Needed: 3,000 pins a year, on which the wheel rockers of a warehouse robot swing by 2 degrees each way.

All distances run inward from the outer face of the frame's fork:
- Outer lug from 0 to 13 mm and inner lug from 75 to 90 mm, both aluminium, bored 25 mm in line.
- Two PTFE-lined bushes of 25 mm bore in the rocker, with their middles at 22 and 65 mm.
- A 4.76 mm keeper plate screwed flat to the outer face. Its straight edge stands 10 mm from the pin's axis and must stop the pin from sliding.
- Load: 11.7 kN up at the inner bush and 6.1 kN down at the outer one.
- The pin is fitted and drawn from outside, with no access to its inner end.

The bores and bushes fix 25 mm, so I check that it is enough. The inner lug carries about 8 kN, 16 mm from the bush's middle. That is 128 N m, or 83 MPa in bending, low for 42CrMo4. The bush sees 11,700 / (25 x 15) = 31 MPa.

The pin is turned, then induction hardened and ground, because the lined bushes need a hard, smooth surface. It is 0.04 mm under size, so it slides in by hand, and a 3 mm taper at the tip finds the second lug.

It reaches 88 mm into the fork. Just outside, a groove 5.3 mm wide leaves a neck of 19.4 mm. The keeper plate drops in with 0.3 mm to spare under its edge. The groove lies beyond the outer lug, so the neck carries no bending. An M6 thread in the outer end takes a puller.

The model, in CadQuery:

```python
"""Pivot pin."""

import cadquery as cq

PIVOT_D = 25
PIVOT_LUGS = (276, 364)
KEEPER_BITE = 2.5
PULLER_THREAD = (6, 10)
RUN_FIT = 0.04
PITCH = {3: 0.5, 4: 0.7, 5: 0.8, 6: 1, 8: 1.25, 10: 1.5}
TAP_DRILL = {3: 2.5, 4: 3.3, 5: 4.2, 6: 5, 8: 6.8, 10: 8.5}
PIVOT_L = PIVOT_LUGS[1] - PIVOT_LUGS[0]


def turned(*profile):
    """A solid of revolution about z through points (radius, z)."""
    return cq.Workplane("XZ").polyline(profile).close().revolve(360, (0, 0, 0), (0, 1, 0))


def tapped(size, depth):
    """A blind tapped hole under z = 0; the tap drill goes three pitches further."""
    core, floor = TAP_DRILL[size] / 2, -depth - 3 * PITCH[size]
    return turned((0, 0), (size / 2, 0), (size / 2, -depth), (core, -depth), (core, floor), (0, floor))


PIVOT_PIN = (PIVOT_D, PIVOT_L)


def kept_pin_profile(diameter, length):
    """A sliding fit, from its tapered tip; the keeper's groove begins at z = 0."""
    r, neck, groove = (diameter - RUN_FIT) / 2, diameter / 2 - KEEPER_BITE - 0.3, 5.3
    return [(0, -length), (r - 1.5, -length), (r, 3 - length), (r, 0), (neck, 0), (neck, groove), (r, groove), (r, groove + 4), (r - 1, groove + 5), (0, groove + 5)]


def kept_pin(diameter, length):
    profile = kept_pin_profile(diameter, length)
    return turned(*profile).cut(tapped(*PULLER_THREAD).translate((0, 0, profile[-1][1])))


result = kept_pin(*PIVOT_PIN)
```
